- Closes the back of a reader's dark chamber, after the moving stage has been built in. No light may pass, but wires must.
- Datum: cabinet middle (x), front (y), bench (z), mm.
- Two posts with rear faces at y 390 and M3 threads at x ±210, z 38 and 100.
- The side walls' rear edges also end at y 390; their outer faces are at x ±218.
- Floor z 16 and ceiling z 122, each with foam tape 5 wide and 2 thick, to be squeezed to 1.4.
- Three wire bundles, up to 4 thick, cross at x 50, 85 and 122, z 45. Each has a membrane grommet for a 20 mm hole, sealed with black silicone.
- A power supply stands behind, from y 399.5.
- 400 a year; no load but the foam's.

Nothing here calls for a bend. Posts and side walls end in one plane, so a flat sheet closes the chamber. It is laser cut from 2 mm aluminium, holes included, and anodised black so that it doesn't throw stray light back.

It is 436 mm wide, the full width over the side walls, and so covers their rear edges. Ending it between them would leave two open slits. The height is 106 mm less two squeezed tapes of 1.4 mm, or 103.2 mm, which presses the foam by 30%.

Four 3.4 mm holes take M3 screws into the posts. As a separate piece it can go on after the stage is built in.

The wires leave through three 20 mm holes in a row, one for each bundle's grommet. At 2 mm thick, the sheet stays 7.5 mm clear of the power supply.

CAD program (FreeCAD, mm):

```python
"""Rear wall. x and z are the brief's; y = 0 is the posts' rear faces, at the brief's y 390."""

import FreeCAD as App
import Part
from FreeCAD import Vector

BACK = Vector(0, 1, 0)
CLEAR = {2: 2.4, 3: 3.4, 4: 4.5, 5: 5.5}
FOOT_H = 10
PLATE_T = 6
SHEET_T = 2
BASE_Z, DECK_Z = FOOT_H + PLATE_T, 128
CEILING_Z = DECK_Z - PLATE_T
SQUEEZED_T = 1.4
WALL_SPAN = (BASE_Z + SQUEEZED_T, CEILING_Z - SQUEEZED_T)  # the chamber's walls stand between two runs of foam tape
POST = 12
POST_X = 210
WALL_Z = (38, 100)
WALL_HOLES = [(x, z) for x in (-POST_X, POST_X) for z in WALL_Z]
SIDE_X = POST_X + POST / 2
GROMMET_D = 20
WALL_GROMMETS = [(50, 45), (85, 45), (122, 45)]


def bore(d, points):
    """Cylinders that run through the sheet at each (x, z) point."""
    return [Part.makeCylinder(d / 2, SHEET_T, Vector(x, 0, z), BACK) for x, z in points]


wall = Part.makeBox(
    2 * (SIDE_X + SHEET_T),
    SHEET_T,
    WALL_SPAN[1] - WALL_SPAN[0],
    Vector(-SIDE_X - SHEET_T, 0, WALL_SPAN[0]),
)
wall = wall.cut(bore(CLEAR[3], WALL_HOLES) + bore(GROMMET_D, WALL_GROMMETS))

result = wall
Part.show(result)
```
